Between the wet end and the drive of a plunger pump we need one small piece that does five things: centre the two blocks on each other, back up a seal, seat a spring, guide the plunger, and turn leakage away from the drive.

Datum is the heel of the seal, z running toward the drive. The wet block has a recess 21 mm wide and 1.5 deep, the drive block one 21 wide and 2.5 deep; they close on each other. The seal is 11 mm outside, on a 6.35 mm ceramic plunger that makes 200 strokes of 8 mm a minute. The spring, 14 mm outside with 1.6 mm wire, pushes toward the seal with 37 to 75 N. The plunger's ferrule comes as near as z 18.

Leakage, which may hold DMF, must reach a 3 mm drain hole in the wet block, 8.2 mm from the axis, below it and to one side. The piece may end up turned to any angle. 240 a year.

The liquid and the sliding plunger call for a solvent-proof plastic. The disc is turned from PPS-GF40 rod, and its bore is reamed in the same set-up, so guide and rim share one axis.

The rim is 20.96 mm across and 4 mm thick, which fills both recesses and centres the blocks. A 10.4 mm pilot behind it fits inside the spring, whose bore is 10.8, and carries the 6.4 mm guide on to z 12. That leaves 6 mm to the ferrule.

The front face has a dish, 18 mm wide and 2 deep. A ring left standing in it, 8 mm inside and 11.5 outside, supports the seal's heel. Four slots, 3 mm wide, let leakage out through the ring. Drops fall off the plunger ahead of the guide and run round the dish, which lies over the drain hole at any angle. The guide itself is still 10 mm long.

A film stays on the plunger, though. The stroke is 8 mm and the guide begins 2 mm behind the seal, so wet plunger runs 6 mm into it, to z 8. What wets the plunger there can leave the guide at z 12 on a later stroke. The dish keeps drops from the drive, but not every trace of DMF: look for damp behind the guide on the first pump.

CAD program (FreeCAD, mm):

```python
"""Cover disc. Centres the wet block on the drive block, backs up the seal, seats the spring and guides the plunger.

Drops of leakage fall off the plunger in the dish, ahead of the guide, and reach the drain hole however the disc is turned."""

import FreeCAD as App
import Part
from FreeCAD import Vector

DISC_D = 21
DISC_T = 4
GUIDE_L = 12
SPRING_PILOT = 10.4

# (r, z) along the outside
COVER_DISC = [
    (DISC_D / 2 - 0.32, 0), (DISC_D / 2 - 0.02, 0.3), (DISC_D / 2 - 0.02, DISC_T - 0.3), (DISC_D / 2 - 0.32, DISC_T),
    (SPRING_PILOT / 2, DISC_T), (SPRING_PILOT / 2, GUIDE_L - 0.8), (SPRING_PILOT / 2 - 0.8, GUIDE_L),
]
GUIDE_BORE = 6.4  # reamed
DISH_D, DISH_DEEP, SEAL_BACKER, BACKER_SLOT = 18, 2, (8, 11.5), 3  # the backer: bore and outside of a slotted ring behind the seal's heel

section = [Vector(r, 0, z) for r, z in [(0, 0)] + COVER_DISC + [(0, GUIDE_L)]]
profile = Part.Face(Part.makePolygon(section + section[:1]))
disc = profile.revolve(Vector(0, 0, 0), Vector(0, 0, 1), 360)

# two crossing bars cut the four slots of the backer
bar = Part.makeBox(DISH_D, BACKER_SLOT, DISH_DEEP, Vector(-DISH_D / 2, -BACKER_SLOT / 2, 0))
backer = Part.makeCylinder(SEAL_BACKER[1] / 2, DISH_DEEP)
backer = backer.cut(Part.makeCylinder(SEAL_BACKER[0] / 2, DISH_DEEP))
backer = backer.cut(bar).cut(bar.rotated(Vector(0, 0, 0), Vector(0, 0, 1), 90))

dish = Part.makeCylinder(DISH_D / 2, DISH_DEEP).cut(backer)
disc = disc.cut(dish)
disc = disc.cut(Part.makeCylinder(GUIDE_BORE / 2, GUIDE_L))

result = disc.removeSplitter()
Part.show(result)
```
